- Sits between the two ball bearings of a propeller motor and turns with its shaft, at up to 4,200 rpm.
- Shaft: 12.01 mm.
- Inner rings: 15.8 mm outside. The fixed outer rings begin at 16.2 mm.
- The outer rings stand against shoulders exactly 10 mm apart; the bearings must not be forced together or apart.
- When the shaft is pressed in from above, the push on the upper inner ring, about 1 kN, has to reach the lower one through this part.
- 12,000 a year; it is dropped in by hand, either way up.

Its length decides how the bearings run: 10.0 mm, the same as between the outer rings' shoulders, so neither bearing loads the other along the shaft; at rest the upper one carries only the rotor's weight.

The bore is 12.1 mm, which slides over the shaft without a press. An outside of 15 mm stays on the inner rings and 0.6 mm clear of the outer ones. With 0.3 mm chamfers some 48 mm² of end face remains, so 1 kN of pressing gives about 21 MPa.

Brass bar turns quickly to a square, clean length and will not rust against the shaft. Both ends are alike, so it cannot go in wrongly.

The part in build123d (millimetres):

```python
"""Bearing spacer."""

from functools import cache
from build123d import *

STATOR_Z = 14
CARRIER_TOP = 36
BEARING = (12, 24, 6)
ADD = Mode.ADD


def turned(profile, plane=Plane.XY, mode=ADD):
    """Revolves (radius, height) points about the plane's normal."""
    with BuildSketch(Plane(plane.origin, plane.x_dir, -plane.y_dir)) as section:
        Polygon(*profile, align=None)
    revolve(section.sketch, Axis(plane.origin, plane.z_dir), mode=mode)


def sleeve(d, bore, length, edge=0.3):
    with BuildPart() as part:
        turned([(bore / 2, 0), (d / 2 - edge, 0), (d / 2, edge), (d / 2, length - edge), (d / 2 - edge, length), (bore / 2, length)])
    return part.part


BEARING_SPACER = (15, BEARING[0] + 0.1, CARRIER_TOP - STATOR_Z - 2 * BEARING[2])


@cache
def make_bearing_spacer():
    return sleeve(*BEARING_SPACER)


result = make_bearing_spacer()
```
